At its undriven end, the front brush of a robotic pool cleaner runs on this part, at 120 rpm in sandy water. It goes into a tube with a 45 mm bore, which has four inward keys, 8 mm wide at the root and 6 mm at the tip, that reach to a radius of 20.7 mm; a soft sleeve, 54 mm across, covers the tube and must not creep off its end. Outward from the tube's end, a fixed plastic bush lies from 3.5 to 24 mm, with a bore of 16.3 mm that narrows by 1° a side, and the chassis wall follows at 26.5 mm. The tube has to fill and drain through its ends, right up to its highest point, and the journal may take 80 N when the robot lands on the brush. 30,000 a year.

One moulding has to be plug, end stop and journal, and the journal decides the material: acetal, which runs wet in a plastic bush.

The cup follows the tube's keyed bore, 20 mm deep. Its first 3 mm are 0.03 mm oversize for a press fit, and the rest tapers as a lead-in. A flange 56 mm across covers the end of the sleeve. The journal is 16 mm across, tapers like the bush and ends 25 mm out, clear of the chassis wall. It is cored to about 10 mm, to keep the wall even; 80 N at 11 mm from its root gives only about 3 MPa there. The flange that carries it, 2.7 mm thick, works harder. Between the windows it is 12.7 mm wide; if the two such webs in line with the load took all of the 80 N x 12.4 mm = 990 N mm in bending, they would see 495 / (12.7 x 2.7² / 6) = 32 MPa, about half of acetal's yield stress, so it holds too.

Four windows, 9 mm wide, pass through the flange between the keys. Each runs on as a groove along the outside of the cup, so that air at the crown of the tube leaves once a groove comes to the top.

CAD program (CadQuery, mm):

```python
"""Brush plug. z is the distance from the robot's middle plane, outward along the brush's axis; the tube's end lies at z = 134."""

import math
import cadquery as cq

DRAFT = 1.0
TUBE_D, TUBE_WALL, KEY_DEPTH = 50, 2.5, 1.8
FRONT_BRUSH = 134
FLOOD_PORT = (13.5, 9)  # four in each end of a brush let the air out of its tube, and the water when it is lifted: inner radius and width
PLUG_JOURNAL = 16
CHEEK = 164


def tan(degrees):
    return math.tan(math.radians(degrees))


def polar(radius, degrees):
    return radius * math.cos(math.radians(degrees)), radius * math.sin(math.radians(degrees))


def outline(corners, inset=0.0):
    """The corners (x, y) of a counterclockwise polygon, moved inward by inset."""
    points = [cq.Vector(*c) for c in corners]
    moved = []
    for k, p in enumerate(points):
        a, b = (p - points[k - 1]).normalized(), (points[(k + 1) % len(points)] - p).normalized()
        p = p + cq.Vector(-a.y - b.y, a.x + b.x) * (inset / (1 + a.dot(b)))
        moved.append((p.x, p.y))
    return moved


def prism(corners, start, end, draft=DRAFT, inset=0.0):
    """A polygon drawn from depth start to end; it narrows by draft on the way."""
    first = [(x, y, start) for x, y in outline(corners, inset)]
    last = [(x, y, end) for x, y in outline(corners, inset + abs(end - start) * tan(draft))]
    sides = [[first[k - 1], first[k], last[k], last[k - 1]] for k in range(len(first))]
    faces = [cq.Face.makeFromWires(cq.Wire.makePolygon(points, close=True)) for points in [first, *sides, last]]
    return cq.Workplane(obj=cq.Solid.makeSolid(cq.Shell.makeShell(faces)))


def tube_section(radius, width):
    """A circle with four keyways: the brush tube's outside or inside, and what fits there."""
    points = []
    for a in range(0, 360, 90):
        top, bottom = math.degrees((width / 2 + 0.8) / radius), math.degrees(width / 2 / radius)
        points += [polar(radius - KEY_DEPTH, a - bottom), polar(radius - KEY_DEPTH, a + bottom), *(polar(radius, a + top + (90 - 2 * top) * k / 12) for k in range(13))]
    return points


TUBE_INSIDE = tube_section(TUBE_D / 2 - TUBE_WALL, 6.5)

end = CHEEK - 5
shoulder = FRONT_BRUSH + 2.7
cup_end = FRONT_BRUSH - 20

# flange and journal
flange_r, journal_r = TUBE_D / 2 + 3, PLUG_JOURNAL / 2
plug = (
    cq.Workplane("XZ")
    .polyline([
        (0, FRONT_BRUSH),
        (flange_r, FRONT_BRUSH),
        (flange_r - 2.7 * tan(2), shoulder),
        (journal_r, shoulder),
        (journal_r - (end - shoulder) * tan(DRAFT), end),
        (0, end),
    ])
    .close()
    .revolve(360, (0, 0, 0), (0, 1, 0))
    .faces(">Z")
    .edges()
    .chamfer(0.5)
)

# The keyed cup that goes into the brush tube
collar = (
    cq.Workplane("XY", origin=(0, 0, FRONT_BRUSH))
    .polyline(outline(TUBE_INSIDE, -0.03))
    .close()
    .extrude(-3)
)
plug = plug.union(collar).union(prism(TUBE_INSIDE, FRONT_BRUSH - 3, cup_end, 0.7, -0.03))

# the cup's inside and the hollow of the journal
cup_r, hollow_r = (TUBE_D - 2 * TUBE_WALL - 7.6) / 2, (PLUG_JOURNAL - 5.6) / 2
hollow_end = end - 2.6
hollow = (
    cq.Workplane("XZ")
    .polyline([
        (0, cup_end),
        (cup_r + 20 * tan(DRAFT), cup_end),
        (cup_r, FRONT_BRUSH),
        (hollow_r, FRONT_BRUSH),
        (hollow_r - (hollow_end - FRONT_BRUSH) * tan(DRAFT), hollow_end),
        (0, hollow_end),
    ])
    .close()
    .revolve(360, (0, 0, 0), (0, 1, 0))
)
plug = plug.cut(hollow)

# Between the keys: a window through the flange, and a groove along the cup, so that the tube floods right up to its crown.
(inner, width), bore = FLOOD_PORT, TUBE_D / 2 - TUBE_WALL
length, growth = bore + 0.5 - inner, 12 * tan(DRAFT)
near = cq.Sketch().rect(length, width).vertices().fillet(1)
far = cq.Sketch().rect(length + 2 * growth, width + 2 * growth).vertices().fillet(1 + growth)
window = (
    cq.Workplane("XY", origin=(inner + length / 2, 0, FRONT_BRUSH))
    .placeSketch(near, far.moved(cq.Location(cq.Vector(0, 0, 12))))
    .loft(ruled=True)
)
x0, x1, y = bore - KEY_DEPTH, bore + 1, width / 2 - 0.5
groove = prism([(x0, -y), (x1, -y), (x1, y), (x0, y)], FRONT_BRUSH, cup_end, -0.5)
for a in range(45, 360, 90):
    plug = plug.cut(window.rotate((0, 0, 0), (0, 0, 1), a))
    plug = plug.cut(groove.rotate((0, 0, 0), (0, 0, 1), a))

result = plug
```
